Six of these posts hold a quadcopter's top plate 25 mm above the plate below. An M3 screw enters each post 5 mm deep from below and another 6 mm deep from above, both on its axis. Four posts stand over the arm roots, where full thrust pulls the lower screw with up to 229 N; the top plate presses down on all the posts together with 78 N. Over the other two a soft moulded sleeve, bored to suit, is pushed from one end. The lower screw is driven with thread lock while somebody keeps the post from turning. The craft flies outdoors in dry weather, and 300,000 posts are needed a year.

A round post with a thread in each end is bar work, so I turn it from 6061-T6 and anodise it. The diameter is 5 mm, which leaves 1 mm of wall round the M3 thread. The chamfered end face is the weakest section, a ring from 3 to 4.4 mm: 229 N on 8.1 mm² is 28 MPa, far below the alloy's yield of about 275 MPa.

The threads are 7 mm deep, so the longer screw, at 6 mm, cannot bottom before it clamps. The drillings go 8.5 mm deep and leave 8 mm of solid bar in the middle. I put two spanner flats there, 4 mm across and 4 mm long, where they do not thin a threaded wall. The post can then be held while its screw is driven.

Both ends have a 0.3 mm chamfer, which also leads the soft sleeve on.

CAD program (CadQuery, mm):

```python
"""Standoff."""

import cadquery as cq

HEADROOM = 25
POST_D, POST_THREAD = 5, 7
POST_AF, POST_FLAT_L = 4, 4  # spanner flats
EDGE = 0.3


def both(point):
    return [(-point[0], *point[1:]), point]


length = HEADROOM

post = (
    cq.Workplane("XY")
    .circle(POST_D / 2)
    .extrude(length)
    .faces("<Z or >Z")
    .edges()
    .chamfer(EDGE)
)
for end in ("<Z", ">Z"):
    post = (
        post.faces(end)
        .workplane(origin=(0, 0, 0))
        .cboreHole(2.5, 3, POST_THREAD, depth=POST_THREAD + 1.5)
    )

flats = (
    cq.Workplane("XY", origin=(0, 0, length / 2))
    .pushPoints(both(((POST_AF + POST_D) / 2, 0)))
    .box(POST_D, POST_D, POST_FLAT_L)
)

result = post.cut(flats)
```
